The propeller of an underwater thruster needs a nut that also closes off its hub toward the wake. Eight a year.

The hub's end face is 22 across; count from there. The shaft's M5 thread runs from 1.5 to 9 mm beyond this face. The nut holds the propeller against up to 85 N when it runs astern. Rotation reverses often, at up to 3,700 rpm, and removable thread lock will be used. A duct surrounds the place with an inside of about 75, so the tool has to reach in from behind.

Keep it within 35 mm of the hub's face: the longer it is, the more easily a knock at the tip bends the shaft. It sits in salt water and people handle it.

A plain hexagon nut would hold 85 N, but it leaves a blunt step in the wake. This one carries the hub's 22 mm on for 10 mm and then closes in an ogive, with a 28 mm arc and a domed tip of 10 mm radius. It is 26 mm long, which keeps the lever on the shaft short, and has no sharp point.

The M5 thread is tapped 11 deep. The shaft ends at 9, so the nut seats on the hub before the shaft can bottom.

Two holes, 3 across and 4 deep, in the straight band take a pin spanner and leave the outline smooth. They lie 5 beyond the hub's face and the duct ends at 14, so a flat spanner's handle would strike the duct: it takes one with its handle cranked 15 aft of the pin. 6061-T6 is turned from bar, drilled and then anodised against salt water.

CAD program (CadQuery, mm):

```python
"""Spinner. The propeller's nut, tightened by a pin spanner.

z runs aft along the shaft; the hub's end face is at z = 160.
"""

import math
import cadquery as cq

PROP_Z = 132
PROP_L = 28
SHAFT_M = 5
HUB_END_D = 22
SPINNER_Z, SPINNER_BAND, SPINNER_ARC, SPINNER_TIP, SPINNER_TAP = PROP_Z + PROP_L, 10, 28, 10, 11
SPINNER_RISE = math.sqrt((SPINNER_ARC - SPINNER_TIP) ** 2 - (SPINNER_ARC - HUB_END_D / 2) ** 2)  # to the centre of the tip's sphere


def drilled(d, depth):
    """A blind hole below z = 0 that ends in the drill's point."""
    return (
        cq.Workplane("XZ")
        .polyline([(0, 0), (d / 2, 0), (d / 2, -depth), (0, -depth - 0.3 * d)])
        .close()
        .revolve(360, (0, 0), (0, 1))
    )


SPINNER_FOOT = (HUB_END_D / 2, SPINNER_Z + SPINNER_BAND)
SPINNER_BLEND = (SPINNER_TIP * (SPINNER_ARC - HUB_END_D / 2) / (SPINNER_ARC - SPINNER_TIP), SPINNER_FOOT[1] + SPINNER_RISE * SPINNER_ARC / (SPINNER_ARC - SPINNER_TIP))
SPINNER_END = SPINNER_FOOT[1] + SPINNER_RISE + SPINNER_TIP
SPANNER_HOLE = (3, 4)

spinner = (
    cq.Workplane("XZ")
    .moveTo(0, SPINNER_Z)
    .lineTo(HUB_END_D / 2, SPINNER_Z)
    .lineTo(*SPINNER_FOOT)
    .tangentArcPoint(SPINNER_BLEND, relative=False)
    .tangentArcPoint((0, SPINNER_END), relative=False)
    .close()
    .revolve(360, (0, 0), (0, 1))
)

tap = cq.Workplane("XY", origin=(0, 0, SPINNER_Z)).circle(SHAFT_M / 2).extrude(SPINNER_TAP)
tap_drill = drilled(4.2, SPINNER_TAP + 2).rotate((0, 0, 0), (1, 0, 0), 180).translate((0, 0, SPINNER_Z))
spinner = spinner.cut(tap).cut(tap_drill)

spanner_hole = (
    drilled(*SPANNER_HOLE)
    .rotate((0, 0, 0), (0, 1, 0), 90)
    .translate((HUB_END_D / 2, 0, SPINNER_Z + SPINNER_BAND / 2))
)
for angle in (0, 180):
    spinner = spinner.cut(spanner_hole.rotate((0, 0, 0), (0, 0, 1), angle))

result = spinner
```
